The owner lifts a pool robot's filter canister out by this handle, with wet fingers and the canister full: 50 N.

It stands in a finger well in the canister's cover. Datum: middle of the well's floor, height upward.
- Well: 104 × 56 at the floor, corners 10, walls leaning outward by 3°.
- Floor: 2.2 thick, with two 4.6 holes at ±42 along the well's length. 4.2 × 13 thread-forming screws come up through them from below.
- The cover's top surface is 30 above the floor at the well's middle, and falls by 5° across the well toward the robot's front; the robot's lid closes about 55 above the floor.

The fingers of a grown hand must get under the grip from both long sides. Expect chlorinated water and sun on the poolside. Plan for 60,000 a year.

A bar across the well, on two legs, leaves room for fingers on both sides: (56 − 20) / 2 = 18 mm beside a bar 20 mm wide, and about 22 mm below it. Its flat top lies at the height of the cover's sloping surface, so at most 0.4 mm sticks out, on the lower side.

PP is tough and stands the water, but sun makes plain PP brittle, so it must be a UV-stabilised grade. To avoid a thick lump with sink marks, the bar is a channel open downward: 8 mm deep, with a 2.5 mm top and sides of about 2.3. Over the 84 mm between the legs, 50 N bends it with 50 × 84 / 4 = 1050 N·mm. That gives about 18 MPa at the lower edges, which PP carries for a short lift. The top edges are rounded by 3 mm for the hand. But the fingers lift on the bar's lower rims, which are only 2.3 mm wide and would cut into them if their edges were sharp. So both edges of each rim are rounded by 1 mm, and the mould's parting line runs round the outside 1 mm above the rims, where the rounding ends. Sharp edges would bring the stress there down only to about 16 MPa.

The legs are 9 mm bosses over the two holes, cored along their length. Each screw bites nearly 11 mm. All of it draws straight up and down, so a simple injection mould without slides will do.

The part in CadQuery (millimetres):

```python
"""Canister handle."""

import math
import cadquery as cq

DRAFT = 0.6  # degrees, wherever no other draft is given
LEAN = math.tan(math.radians(DRAFT))
BIG_PILOT = 3.4
BIG_BOSS = 9
DECK = (246, 5)  # the cover's top surface: its height at the robot's y = 0, and its tilt in degrees
BASKET_Y = -48
GRIP_WELL = (104, 56)
GRIP_WELL_Z = 212
GRIP_LEG_X = 42


def post(d, root, tip):
    """A round boss or hole along z: diameter d at its root, drafted toward its tip."""
    top = d / 2 - abs(tip - root) * LEAN
    return turned((0, root), (d / 2, root), (top, tip), (0, tip))


def pilot(d, mouth, bottom, straight=2.8):
    """A blind hole along z for a thread-forming screw: a lead-in, so many diameters straight for the thread."""
    depth, way = abs(bottom - mouth), math.copysign(1, bottom - mouth)
    wall = [(0, 0), (d / 2 + 0.3, 0), (d / 2, 0.3), (d / 2, min(depth, straight * d))]
    if depth > straight * d:
        wall.append((d / 2 - (depth - straight * d) * 1.1 * LEAN, depth))
    return turned(*((r, mouth + way * z) for r, z in [*wall, (0, depth)]))


def pad(width, length, radius, root, tip, draft=DRAFT):
    """A block or pocket along z with rounded corners: its size at the root, drafted toward its tip."""
    return (
        cq.Workplane("XY", origin=(0, 0, root))
        .sketch()
        .rect(width, length)
        .vertices()
        .fillet(radius)
        .finalize()
        .extrude(tip - root, taper=draft)
    )


def turned(*corners):
    """A solid of revolution about z through corners (radius, z)."""
    return cq.Workplane("XZ").polyline(list(corners)).close().revolve(360, (0, 0, 0), (0, 1, 0))


def level(row, y):
    """The height at y of a tilted plane, given by its height at y = 0 and its tilt."""
    return row[0] + y * math.tan(math.radians(row[1]))


height = level(DECK, BASKET_Y) - GRIP_WELL_Z
handle = (
    pad(GRIP_WELL[0] - 2, 20, 8, height - 8, height, 2)
    .faces(">Z").edges().fillet(3)
    .cut(pad(GRIP_WELL[0] - 6.6, 15.4, 5.7, height - 8, height - 2.5, 2))
    .faces("<Z").edges().fillet(1)  # the rims on which the fingers lift; the mould parts where the outer rounding ends
)
leg = post(BIG_BOSS, height - 1, 0)
bore = pilot(BIG_PILOT, 0, height - 2.5, 0.9)
for x in (-GRIP_LEG_X, GRIP_LEG_X):
    handle = handle.union(leg.translate((x, 0, 0))).cut(bore.translate((x, 0, 0)))

result = handle
```
